- Closes a hand-opened vent in the filler cap of a 20 litre spray tank. 500 a year.
- Datum: centre of the vent hole on the cap's outer face. The hole is 6 mm across through a 2.5 mm wall.
- A stud stands 47.9 mm away, 8 mm across at its foot and 3.5 high. An air valve sits in its bore and must stay uncovered.
- The cap's top is flat for 20 mm round the hole and 14 mm round the stud.
- Liquid sloshes against it with up to 0.06 bar.
- It is opened with gloves on, and may not get lost in the field.
- Farm chemicals, sun, frost.

A plug that seals, stretches and can't be lost is best made as one soft piece. I compression-mould it in silicone, which stays supple in frost and sun.

The stem is 6.7 mm across, 0.7 mm more than its hole, so it seals by squeeze. Just under the cap's wall a bead widens to 7.5 mm and holds it in. The liquid pushes with only 0.006 N/mm² × 28 mm² = 0.17 N, so the bead can be small enough to pull out by hand.

Outside, an 18 mm disc, 1.5 mm thick, stops the plug. An 11 mm knob is there for a gloved hand. It stands 10 mm above the disc, so that finger and thumb can close on it, and has only 1° of draft. The squeezed stem alone holds with about 0.42 N/mm² × 47 mm² × a friction of 0.5 = 10 N. If I take a pinch of 30 N and a wet glove's friction of 0.3, a knob that narrows upward by 8° a side is pulled with only 2 × 30 N × (0.3 − tan 8°) = 10 N before the glove slips, and this one with 2 × 30 N × (0.3 − tan 1°) = 17 N. A knob 3 mm high would give the fingers too little to hold, and a tab beside it would lie flat on the cap, where no finger gets under it, so there is none. The knob is cored from above, and the stem stays closed.

A tether 5 mm wide leads to an eye of 7.6 mm. It is stretched over the 8 mm stud, but its grip alone doesn't keep it there: the stud is smooth and narrows toward its top, and an eye stretched by 5% presses on it with only about 0.05 N/mm² × 38 mm² = 2 N, so at a friction of 0.5 a pull of 1 N takes it off and the plug can get lost. I therefore ask the cap's designer for a head 11 mm across and 1 mm thick at the stud's top, within its height of 3.5 mm and with the bore left open through it. A straight mould can't free such a head, but a hot tool with a pin in the bore can form it from a stud moulded 1.5 mm higher. The eye has to stretch by 45% to pass the head, which silicone bears easily. The eye is only 1.5 mm thick, so the stud stands clear of it and the air valve in its bore stays open.

CAD program (CadQuery, mm):

```python
"""Vent plug."""

import math
import cadquery as cq

CAP_T = 2.5
VENT_AT = (4, 20)
VENT_HOLE = 6
STUD_AT = (13, -27)
STUD_D = 8
KNOB_H = 10  # for a gloved finger and thumb

TETHER_L = math.dist(VENT_AT, STUD_AT)

stem = VENT_HOLE / 2 + 0.35

plug = cq.Workplane("XY").circle(9).extrude(1.5)
ring = (
    cq.Workplane("XY", origin=(TETHER_L, 0, 0))
    .circle(9)
    .circle(STUD_D / 2 - 0.2)  # stretched over the stud's 11 mm head
    .extrude(1.5)
)
strap = cq.Workplane("XY", origin=(TETHER_L / 2, 0, 0)).rect(TETHER_L - 16, 5).extrude(1.5)
knob = (
    cq.Workplane("XY", origin=(0, 0, 1.5))
    .circle(11 / 2)
    .extrude(KNOB_H, taper=1)  # nearly straight, so that a glove doesn't slip off
)
# tight in its hole, with a bead under the cap
shank = (
    cq.Workplane("XZ")
    .polyline([
        (0, 0),
        (stem, 0),
        (stem, -CAP_T),
        (stem + 0.4, -CAP_T - 0.2),
        (stem - 0.6, -CAP_T - 2),
        (0, -CAP_T - 2),
    ])
    .close()
    .revolve(360, (0, 0, 0), (0, 1, 0))
)
# cored from above; the stem is closed
core = cq.Workplane("XY", origin=(0, 0, 1.5)).circle(4 / 2).extrude(KNOB_H, taper=-3)

result = plug.union(strap).union(ring).union(knob).union(shank).cut(core)
```
